In the housing of a robot's fork, a small circuit board has to stand upright above a flat aluminium bed. Datum: on the bed, below the board's middle, in the plane 8 mm behind the board; y points toward the board.

- Board: 76 x 100 mm (wide x high), its middle 115 above the bed, with M3 fixing holes at 34 to either side and 46 above and below its middle.
- Parts on the board stand 7.1 proud of its front. The board is 1.6 thick.
- The bed has M5 threads at x = ±25, y = 22, screwed from above.
- Behind the datum plane 35 mm is free, for cables; from x = 8 on, the housing's rounded corner narrows this, to 15.8 at x = 42. Height is free up to 350.
- The board weighs little, but the fork starts and stops all day.
- 300 a year.

The board needs a wall and a foot, so this is one angle of sheet: S235, 2 mm, laser-cut, bent once and zinc-plated.

The wall is 171 high, 6 more than the board's top edge, and 84 wide, 4 more than the board on each side. Four holes of 4.2 take press-in standoffs for M3. With the standoffs in the sheet, the board can be screwed on from one side before the bracket goes into the housing.

The foot is 34 deep and points the same way as the board, which leaves the space behind free for cables. Its two M5 screws stand at 22. The board's parts end at 8 + 1.6 + 7.1 = 16.7, and the screw heads begin at 17.75, so a straight key passes down in front of them.

CAD program (OpenSCAD, mm):

```openscad
// Board bracket.

$fn = 96;

SIDES = [1, -1];
CLEAR_5 = 5.5;  // ISO 273, medium
BRACKET_T = 2;
SKIN_Z = 280;
BED_T = 10;
BED_TOP = SKIN_Z + BED_T;
FORK_BOARD = [76, 100];
FORK_BOARD_AT = [280, -250, 405];
BOARD_RAIL = 4;
FORK_BRACKET_SCREWS = [[255, -228], [305, -228]];
eps = 0.01;

// Mounting holes of a board.
function corners_of(size) =
    [for (a = SIDES, b = SIDES) [a * (size[0] / 2 - BOARD_RAIL), b * (size[1] / 2 - BOARD_RAIL)]];

function arc(centre, r, from, to, steps = 24) =
    [for (i = [0 : steps]) let (a = from + (to - from) * i / steps) centre + r * [cos(a), sin(a)]];

// A cutter along +z, open at both ends.
module bore(d, depth) {
    translate([0, 0, -eps])
        cylinder(d = d, h = depth + 2 * eps);
}

// Two legs of sheet, bent at an inner radius of one thickness; the outer corner is the origin.
module angle_section(u, v, t) {
    bend = [2 * t, 2 * t];
    polygon(concat(
        [[u, 0], [u, t]],
        arc(bend, t, 270, 180),
        [[t, v], [0, v]],
        arc(bend, 2 * t, 180, 270)
    ));
}

module board_bracket() {
    x = FORK_BOARD_AT[0];
    y = FORK_BOARD_AT[1];
    z = FORK_BOARD_AT[2];

    difference() {
        rotate([90, 0, 90])
            linear_extrude(height = FORK_BOARD[0] + 8, center = true)
                angle_section(34, z + FORK_BOARD[1] / 2 + 6 - BED_TOP, BRACKET_T);

        for (spot = FORK_BRACKET_SCREWS)
            translate([spot[0] - x, spot[1] - y, 0])
                bore(CLEAR_5, BRACKET_T);

        for (spot = corners_of(FORK_BOARD))
            translate([spot[0], 0, z + spot[1] - BED_TOP])
                rotate([-90, 0, 0])
                    bore(4.2, BRACKET_T);
    }
}

board_bracket();
```
